Folding blade for a drone rotor that turns counter-clockwise seen from above. Two rotors per drone use two each, so 12,000 a year.

The blade swings on a 12 mm steel sleeve whose axis is 44 mm from the rotor's and parallel to it. Hub bar and top plate stand 14.4 mm apart there. Two friction washers, 37 mm across and 1 mm thick, lie above and below the root, and a rubber ring takes up 0.4 mm. The partner blade's pivot is 88 mm away. The rotor's tip circle is 1,422 mm.

Each rotor lifts 249 N at 16 N m in hover, and 529 N at 34 N m and 2,350 rpm at most. The blade opens by spinning and folds by hand. Sun, rain, grit, 0 to 40 °C. Crews replace blades often, so they must be cheap and alike.

At 2,350 rpm a blade of about 0.29 kg pulls on its pivot with some 5.4 kN, twenty times its lift. The fibres should therefore run along it. I mould it in one shot in PA6-GF30, gated at a flat behind the root.

The root is 43 mm across and 12 mm thick, which fills the gap between the washers; on the sleeve it bears 38 MPa. So thick a root would sink, so slots about 3 mm wide core it from below and leave ribs of about 4 mm under a skin of about 3.5 mm.

Outboard, the aerofoil is solid and about 6 mm thick, for stiffness in twist. The chord is widest near the root, about 100 mm, and the pitch falls from about 18° there to 10° near the tip, 667 mm from the pivot.

Nylon softens when warm and moist, so the margin against flutter is thin and needs a whirl test.

The model, in CadQuery:

```python
"""Propeller blade CCW."""

import math
import cadquery as cq

ROOT_D = 43
ROOT_T = 12
PIVOT_D = 12
BLADE = [(8, 17, -17, 0, 0, 11, 9.4), (24, 20, -21, 0, 0, 11.2, 7.6), (45, 24, -33, 3, -5, 10.2, 4), (72, 28, -52, 6, -16, 7.6, 1.6),
         (105, 32, -63, 8, -23, 6.2, 1), (160, 34, -60, 8, -23, 6.1, 1), (240, 34, -51, 6, -18, 6, 1), (330, 32, -42, 2, -15, 6, 1),
         (420, 29, -35, -2, -15, 6, 1), (510, 25, -29, -8, -18, 5.9, 1), (580, 21, -25, -14, -22, 5.5, 1), (628, 16, -23, -19, -26, 4.6, 1),
         (652, 8, -22, -23, -28, 3.4, 1), (667, -8, -22, -27, -29, 1.8, 1)]
ROOT_SLOTS = {3: [(53, 66), (69, 98)], 2: [(9, 27), (53, 73), (76, 98)], 1: [(-16.5, -7.5), (7.5, 22), (25, 40), (43, 63), (66, 98)],
              0: [(-17.5, -10), (10, 30), (33, 50), (53, 73), (76, 98)], -1: [(-16.5, -7.5), (7.5, 22), (25, 40), (43, 63), (66, 98)],
              -2: [(9, 17), (37, 50), (53, 73), (76, 98)], -3: [(37, 63), (66, 88)]}
ROOT_POCKETS = [[(-6, -17), (6, -17), (6, -10.5), (-14, -11)], [(-14, 11), (6, 10.5), (6, 17), (-6, 17)],  # along the edges
                [(30, 12.7), (50, 12.7), (50, 20.5), (30, 17.5)], [(20, -16), (34, -22.5), (34, -12.7), (20, -12.7)]]
ROOT_SLOT_W, ROOT_SLOT_PITCH, ROOT_SKIN = 3, 7.1, 3.8
BLADE_CAMBER = 0.065
GATE_LAND = 21  # a flat behind the root for the wide gate


def rect(u0, u1, v0, v1):
    return [(u0, v0), (u1, v0), (u1, v1), (u0, v1)]


def drafted(corners, start, end, angle, grow, r):
    """A prism, larger than its corners by grow, that narrows from start to end; each corner radius keeps its centre."""
    centres = cq.Wire.makePolygon([cq.Vector(x, y, start) for x, y in corners], close=True).offset2D(grow - r)[0]
    low = centres.offset2D(r)[0]
    high = centres.offset2D(r - (end - start) * math.tan(math.radians(angle)))[0]
    return cq.Solid.makeLoft([low, high.moved(cq.Location((0, 0, end - start)))], True)


def blade_line(row, share):
    """A point of the camber line, share 0 at the leading edge and 1 at the trailing edge."""
    x, lead, trail, lead_z, trail_z, thick, land = row
    camber = 4 * BLADE_CAMBER * (lead - trail) * share * (1 - share) * (1 - land / thick) ** 2
    return cq.Vector(x, lead + (trail - lead) * share, lead_z + (trail_z - lead_z) * share + camber)


def blade_skins(row):
    """The upper and the lower curve of a section."""
    shares, (thick, land) = (0, 0.04, 0.14, 0.32, 0.55, 0.8, 1), row[5:]
    fullness = (0, 0.78, 0.98, 0.98, 0.95, 0.25, 0)
    return [
        cq.Edge.makeSpline(
            [blade_line(row, s) + cq.Vector(0, 0, way * (land + (thick - land) * f) / 2) for s, f in zip(shares, fullness)],
            parameters=[s ** 0.8 for s in shares],
        )
        for way in (1, -1)
    ]


def foil(upper, lower):
    return cq.Wire.assembleEdges([
        upper,
        cq.Edge.makeLine(upper.endPoint(), lower.endPoint()),
        lower,
        cq.Edge.makeLine(lower.startPoint(), upper.startPoint()),
    ])


def blade_form():
    return cq.Solid.makeLoft([foil(*blade_skins(row)) for row in BLADE])


def root_cores(blade):
    """They end one wall under the blade's back."""
    slots = [rect(*span, row * ROOT_SLOT_PITCH - ROOT_SLOT_W / 2, row * ROOT_SLOT_PITCH + ROOT_SLOT_W / 2)
             for row, spans in ROOT_SLOTS.items() for span in spans]
    skin = (
        cq.Workplane("XY", origin=(-ROOT_D, -ROOT_D, -ROOT_T))
        .box(1.5 * ROOT_D, 2 * ROOT_D, 1.5 * ROOT_T - ROOT_SKIN + 0.3, centered=False)
        .union(blade.moved(cq.Location((0, 0, -ROOT_SKIN))))
    )
    cores = cq.Compound.makeCompound([drafted(slot, -20, 12, 0.6, 0.15, 1.1) for slot in slots + ROOT_POCKETS])
    return cq.Workplane(obj=cores).intersect(skin)


def make_propeller_blade_ccw():
    """One moulding: a solid, cambered aerofoil, whose full section keeps it stiff in torsion, on a ribbed root."""
    r, half = ROOT_D / 2, ROOT_T / 2
    bore = (PIVOT_D + 0.2) / 2
    blade = blade_form()
    gate = (
        cq.Workplane("XZ")
        .polyline([(-GATE_LAND, 0.5), (0.06 - GATE_LAND, half), (-ROOT_D, half),
                   (-ROOT_D, -half), (0.06 - GATE_LAND, -half), (-GATE_LAND, -0.5)])
        .close()
        .extrude(r, both=True)
    )
    return (
        cq.Workplane("XZ")
        .polyline([(bore, -half), (r - 0.1, -half), (r, 0), (r - 0.1, half), (bore, half)])
        .close()
        .revolve(360, (0, 0, 0), (0, 1, 0))
        .cut(gate)
        .union(blade)
        .cut(root_cores(blade))
    )


result = make_propeller_blade_ccw()
```
